Two small pump motors lie side by side above an aluminium plate in a body-worn bag. Their pump heads are bolted to a block at the front, and the motors' bodies need support further back that doesn't pass their hum to the plate.

- Motors: 28 mm diameter, 92 g each, axes 48 mm apart and 21.5 mm above the plate.
- Each wears a rubber bush, 32 mm outside and 10 mm long.
- Plate: 1.2 mm thick, with 3.4 mm holes 86 mm apart, centred on the pair. Screws come from below: tapping screws 2.9 × 9.5 mm.
- The motors go in endways, before the support is screwed down.
- Knocks from daily wear. 20 a year.

Closed rings hold the bushes best, since the motors go in endways anyway. The part is one sintered PA12 piece, 10 mm long like the bushes.

The bores are 31.6 mm, so each 32 mm bush is squeezed by 0.4 mm and stays put by friction. A 2 mm wall forms the upper half of each ring. Below the axes the rings merge into a block 94 mm wide that stands flat on the plate, with 5.7 mm of nylon left under each bore.

A window between the bores takes out material that carries little and leaves 2 mm beside each bore.

The screw pilots are 2.3 mm wide and 9.5 mm deep. A screw loses 1.2 mm in the plate, so 8.3 mm bite into nylon and the tip doesn't bottom.

The model, in build123d:

```python
"""Saddle."""

from build123d import *

PILOT = 2.3
PILOT_DEPTH = 9.5
SUCTION_Z = 11
PRESSURE_Z = 32
PUMP_PITCH = 48
PUMP_Z = (SUCTION_Z + PRESSURE_Z) / 2
SADDLE_THICK = 10
SADDLE_BORE = 31.6
SADDLE_SCREW_PITCH = 86
BASED = (Align.CENTER, Align.CENTER, Align.MIN)
PUMP_XS = -PUMP_PITCH / 2, PUMP_PITCH / 2

with BuildPart() as part:
    with BuildSketch(Plane.XZ):
        Rectangle(SADDLE_SCREW_PITCH + 8, PUMP_Z, align=(Align.CENTER, Align.MIN))
        with Locations(*((x, PUMP_Z) for x in PUMP_XS)):
            Circle(SADDLE_BORE / 2 + 2)
            Circle(SADDLE_BORE / 2, mode=Mode.SUBTRACT)
        with Locations((0, PUMP_Z / 2)):
            RectangleRounded(PUMP_PITCH - SADDLE_BORE - 4, PUMP_Z - 4, 2, mode=Mode.SUBTRACT)
    extrude(amount=SADDLE_THICK / 2, both=True)
    with GridLocations(SADDLE_SCREW_PITCH, 0, 2, 1):
        Cylinder(PILOT / 2, PILOT_DEPTH, align=BASED, mode=Mode.SUBTRACT)

result = part.part
```
